Inside a hollow robot joint, one shaft carries the motor's magnets and drives the reducer. Axial positions are from the front face of the rear bearing, + toward the reducer.

- Rear bearing 40 x 52 x 7 mm, 0 to -7; it locates the shaft.
- Brake hub, 38 mm bore with two flats 36 mm apart, -7 to -40.5.
- Encoder ring, 35 mm bore, -40.5 to -48.5, with an M35 x 1 ring nut that clamps everything behind the bearing.
- Magnet ring, 98 mm bore, +8 to +37, bonded on.
- Front bearing 45 x 58 x 7 mm, +36.5 to +43.5; it floats in its housing.
- Reducer input, 45 mm bore, on the shaft from +44 to +50, held by six M3 screws on a 38 mm circle.
- A 28 mm cable tube, which doesn't turn with the shaft, runs through the middle.
- 13 N m, reversing, at 3,500 rpm; the reducer pulls with up to 430 N.
- Two per robot, 400 a year.

Everything here is concentric, so the shaft is turned from C45 bar, and its bearing seats are ground. A 31 mm bore clears the cable tube by 1.5 mm all round.

The diameters step down toward the rear: a 43 mm shoulder, the 40 mm journal, a 38 mm hub and a 35 mm end. Bearing, brake hub and encoder ring slide on in that order, and one nut clamps them against the shoulder. That path also takes the reducer's 430 N. Two flats milled 36 mm apart drive the brake hub.

The magnets sit on a drum 16 mm long, with a collar behind to locate them and 0.05 mm on the diameter for the bond. In front, a 48.5 mm shoulder stops the bearing on its 45 mm seat, and the same diameter, slightly eased, pilots the reducer's input.

Six M3 threads, 9 mm deep, fit the end face. At about 2 kN each they hold 6 x 2,000 x 0.15 x 0.019 = 34 N m by friction, against 13.

CAD program (FreeCAD, mm):

```python
"""Large rotor shaft. z runs toward the reducer; the rear bearing's front face lies at z = -12."""

import math
import FreeCAD as App
import Part
from FreeCAD import Vector

SEAL_W = 6
CAN_FLOOR = 11
BRAKE_PILOT = 1.5
BEARING_W = 7
RING_W = 8
LEAD = 0.5
FIT = 0.04
BOND, RETAIN = 0.05, 0.02  # glue line; play of a bearing's seat
SHIELD_WEB, SHIELD_SPIGOT, SHIELD_JOURNAL, SHIELD_SHOULDER = 4, 2, 45, 48.5
GENERATOR_PILOT = 6
SHAFT_SEAL_W = 7
DRUM_W = 16
STACK_GAP = 0.3
JOURNAL_PRESS = 0.01

JOURNAL, HUB, FLATS, RING_SEAT, BORE = 40, 38, 36, 35, 31
FRONT = 115
BRAKE_H = 30
GEAR_DEPTH, GEAR_OUTZ, GEAR_IPCD, GEAR_IM = 40, 32, 38, 3
MOTOR_STACK, MOTOR_HEAD, MOTOR_BORE = 25, 7.5, 98
ROTOR_SCREWS = 6
ROTOR_THREAD = 9
PITCH = {3: 0.5}

# the levels along the joint's axis
out = FRONT - SEAL_W  # the reducer's output face
seat = out - GEAR_OUTZ  # underside of its flange
back = seat - GEAR_DEPTH
step = back - SHIELD_WEB - 1  # where the can narrows to the stator
stack_top = step - 1.5 - MOTOR_HEAD
stack_end = stack_top - MOTOR_STACK
lip_seat = back + SHIELD_SPIGOT - SHAFT_SEAL_W  # in the end shield: the seal's back, and the front bearing's
race = lip_seat - LEAD - BEARING_W
stub = lip_seat + GENERATOR_PILOT  # where the rotor's shaft meets the reducer's input
floor = stack_end - MOTOR_HEAD - 2.5  # the rear bearing's front
brake_top = floor - CAN_FLOOR + BRAKE_PILOT
brake_end = brake_top - BRAKE_H
shaft_end = brake_end - 1 - RING_W


def polar(r, angle):
    return r * math.cos(math.radians(angle)), r * math.sin(math.radians(angle))


def spaced(n, start=0):
    return [start + 360 * k / n for k in range(n)]


def circle_of(d, angles, z):
    """Places on a bolt circle at the level z."""
    return [Vector(*polar(d / 2, a), z) for a in angles]


def chamfered(corners):
    """A corner is (u, v) or (u, v, chamfer). Gives (u, v)."""
    points = []
    for k, (u, v, *more) in enumerate(corners):
        if more:
            for a, b, *_ in (corners[k - 1], corners[(k + 1) % len(corners)]):
                share = more[0] / math.hypot(a - u, b - v)
                points.append((u + (a - u) * share, v + (b - v) * share))
        else:
            points.append((u, v))
    return points


def outline(corners):
    """A closed face through the corners; in XZ it is the half section of a turned piece."""
    points = [Vector(u, 0, v) for u, v in chamfered(corners)]
    return Part.Face(Part.makePolygon(points + points[:1]))


def holes(shape, places, d, depth):
    return shape.cut([Part.makeCylinder(d / 2, depth, p, Vector(0, 0, -1)) for p in places])


def tapped(shape, places, m, depth):
    """Blind threads, drilled two pitches deeper."""
    shape = holes(shape, places, m, depth)
    return holes(shape, places, m - PITCH[m], depth + 2 * PITCH[m])


def shaft_profile():
    """From the rear bearing's shoulder over the brake's end to the reducer's, and back over the magnets' drum."""
    drum, end = stack_end - 2, shaft_end
    journal, hub, hub_end = (JOURNAL - RETAIN) / 2, (HUB - FIT) / 2, end + RING_W + STACK_GAP
    magnets, collar = (MOTOR_BORE - BOND) / 2, MOTOR_BORE / 2 + 2
    front_seat, pilot, top = (SHIELD_JOURNAL + JOURNAL_PRESS) / 2, (SHIELD_JOURNAL - RETAIN) / 2, race + BEARING_W
    return [
        (JOURNAL / 2 + 1.5, floor),
        (journal, floor),
        (journal, floor - BEARING_W + LEAD, 0.3),
        (hub, floor - BEARING_W + LEAD),
        (hub, hub_end, 0.3),
        (RING_SEAT / 2, hub_end),
        (RING_SEAT / 2, end, LEAD),
        (BORE / 2, end),
        (BORE / 2, stub, LEAD),
        (pilot, stub, LEAD),
        (pilot, top),
        (front_seat, top),
        (front_seat, race),
        (SHIELD_SHOULDER / 2, race),
        (SHIELD_SHOULDER / 2, drum + DRUM_W, 1),
        (magnets, drum + DRUM_W, LEAD),
        (magnets, drum),
        (collar, drum),
        (collar, drum - 2, LEAD),
        (JOURNAL / 2 + 1.5, drum - 2),
    ]


shaft = outline(shaft_profile()).revolve(Vector(0, 0, 0), Vector(0, 0, 1), 360)
shaft = tapped(shaft, circle_of(GEAR_IPCD, spaced(ROTOR_SCREWS), stub), GEAR_IM, ROTOR_THREAD)

# two flats drive the brake's hub
flat_top = floor - BEARING_W
for y in (-FLATS / 2 - 10, FLATS / 2):
    shaft = shaft.cut(Part.makeBox(HUB, 10, 60, Vector(-HUB / 2, y, flat_top - 60)))

result = shaft
Part.show(result)
```
